Keep rain and mud out of the fuse opening in a robot's deck. The opening is 66 x 58 mm with 5 mm corners, and a flat cover of 84 x 104 mm with 8 mm corners lies centred over it, its long side along the opening's 58. Two M4 screws hold the cover on its long centreline, 41 mm either side of the middle. Around each, the deck's threaded insert has a flat head 9 mm across that stands up 1 mm and stops the cover there. The cover comes off at every battery change, and the seal must stay in place; 100 a year.

The insert heads fix the closed gap at 1 mm, so the seal has to be thicker than that and soft enough for two screws to close. I take closed-cell foam 1.5 mm thick, which is squeezed by a third and takes up no water. It is self-adhesive and sticks to the deck, so it stays when the cover is lifted.

It fills the whole land between the opening and the cover's edge: 9 mm wide along the sides and 23 at the ends. The holes for the inserts are 10 mm, which clears the 9 mm heads; foam caught on a head would hold the cover up. That leaves 7 mm of foam between each hole and the opening, and 6 outside it. The outline is laser-cut from sheet, since a die isn't needed for 100 flat pieces.

The part in CadQuery (millimetres):

```python
"""Hatch seal."""

import cadquery as cq

SEAL_T = 1.5
FUSE_HATCH = (84, 104)
FUSE_WELL = (66, 58)
FUSE_SCREWS = [(0, -41), (0, 41)]

well = (
    cq.Workplane("XY")
    .rect(*FUSE_WELL)
    .extrude(SEAL_T)
    .edges("|Z")
    .fillet(5)
)

seal = (
    cq.Workplane("XY")
    .rect(*FUSE_HATCH)
    .extrude(SEAL_T)
    .edges("|Z")
    .fillet(8)
    .cut(well)
    .faces(">Z")
    .workplane(origin=(0, 0, SEAL_T))
    .pushPoints(FUSE_SCREWS)
    .hole(10)
)

result = seal
```
